A lift arm swings round a fixed steel pillar and must be stopped before its cables twist too far. This part is the fixed stop. It is welded to the pillar, 298.45 mm across with a 15.9 mm wall, at a 25 mm radial hole. Two polyurethane blocks on the arm's post meet it, one from each side; they are 64 mm high and span 156 to 190 mm from the slew axis. The post's own face passes at 190.5 mm. The worst case is a person pushing 300 N at 3.6 m, which is 1,080 N m about the axis. A rubber disc, 14 mm across and 2 mm thick, is glued to the outer end. Make 300 a year.

Blocks arrive from both sides, so a round pin serves either one and needs no angular setting. I turn it from S355 bar, which welds readily to the pillar.

The pin stands 36 mm out, to 185 mm from the axis. That covers most of the blocks' width and, with the 2 mm rubber disc, still stays inside the post's face.

For the diameter I take the worst contact, right at the end: 1,080 / 0.185 = 5.8 kN, 36 mm from the pillar, or 210 N m. A 28 mm pin then sees about 97 MPa at its root, which leaves room for a harder knock than a steady push.

A 24.8 mm spigot as long as the wall is thick fills the 25 mm hole. It holds the pin radial during welding and backs up the weld in bending, while the 28 mm shoulder sets the depth. The free edges have 1 mm chamfers.

The part in CadQuery (millimetres):

```python
"""Slew stop. z = 0 is the shoulder, on the pillar's outside, 149.2 mm from the slew axis; z points outward."""

import cadquery as cq

PILLAR_HEAD_WALL = 15.875
LUG_D = 28
LUG_L = 36
LUG_SPIGOT = 25

spigot = LUG_SPIGOT - 0.2
stop = (
    cq.Workplane("XY")
    .circle(LUG_D / 2)
    .extrude(LUG_L)
    .faces(">Z")
    .edges()
    .chamfer(1)
)
stop = stop.union(
    cq.Workplane("XY")
    .circle(spigot / 2)
    .extrude(-PILLAR_HEAD_WALL)
    .faces("<Z")
    .edges()
    .chamfer(1)
)

result = stop
```
